Please draw the floor of a drone's motor pod. It closes a flat ring from below and carries the speed controller. Take the motor's axis as zero, with x pointing outward along the arm.

The ring's opening runs from x = -25 to 36 and 12.5 mm to either side. Four M2.5 bolts come down through the ring at x = -18 and 20, y = ±15.8. They also hold the motor, which pulls up with 15 N, and their nuts bear on your plate from below. The arm's clamp hangs lower than the ring and ends at x = -27, so stay outboard of it. The ring itself ends at x = 42 and y = ±21.

The controller is 42 x 24 x 6.5 mm, weighs 24 g and is centred at x = 4. It is taped down with its heat spreader facing the floor. Propeller wash enters above x = -25.5 and has to leave past the controller's outer end. Thirty a year.

The controller weighs 24 g, and the motor's pull only squeezes the plate between nuts and ring, about 4 N at each bolt. So cooling decides this one. I rout it from 2 mm phenolic laminate, which insulates under a live controller.

Two slots, 34 x 7 mm, lie under the heat spreader and bare about 45% of its face. A 4 mm rib between them and the margins around them leave some 550 mm² for tape. A third slot, 12 x 5 mm, crosses the plate at x = 30. The controller ends at x = 25, so air has to travel its full length before it gets out.

The outline is 65.5 x 38 mm. It starts at x = -26.5, half a millimetre clear of the clamp, and tapers at both ends inside the ring's edge. The 2.7 mm bolt holes keep 1.8 mm of material to the long sides, enough where the nuts press the plate flat against the ring.

The model, in OpenSCAD:

```openscad
// Pod cover.

$fn = 96;
eps = 0.01;

SHEET = 2;                                  // the plates
M25_CLEAR = 2.7;
COVER_EDGE = [[39, 6], [31, 14], [22, 19], [-20.5, 19], [-26.5, 12]];
POD_BOLTS = [for (x = [-18, 20], y = [-15.8, 15.8]) [x, y]];
ESC_X = 4;
PHASE_X = 30;
AIR_SLOT = [12, 5];
ESC_VENT = [34, 7];                         // two openings bare the controller's heat spreader
ESC_VENT_PITCH = 11;

// A whole outline from its half above the x axis.
function halves(points) = concat(
    points,
    [for (i = [len(points) - 1 : -1 : 0]) [points[i][0], -points[i][1]]]
);

// A polygon with rounded corners.
module outline(points, radius) {
    offset(r = radius) offset(delta = -radius) polygon(points);
}

// A slot along x, size = [overall length, width].
module slot(size) {
    hull()
        for (side = [-1, 1])
            translate([side * (size[0] - size[1]) / 2, 0])
                circle(d = size[1]);
}

difference() {
    linear_extrude(height = SHEET)
        difference() {
            outline(halves(COVER_EDGE), 3);
            translate([PHASE_X, 0]) rotate(90) slot(AIR_SLOT);
            for (side = [-1, 1])
                translate([ESC_X, side * ESC_VENT_PITCH / 2]) slot(ESC_VENT);
        }
    for (p = POD_BOLTS)
        translate([p[0], p[1], -eps])
            cylinder(d = M25_CLEAR, h = SHEET + 2 * eps);
}
```
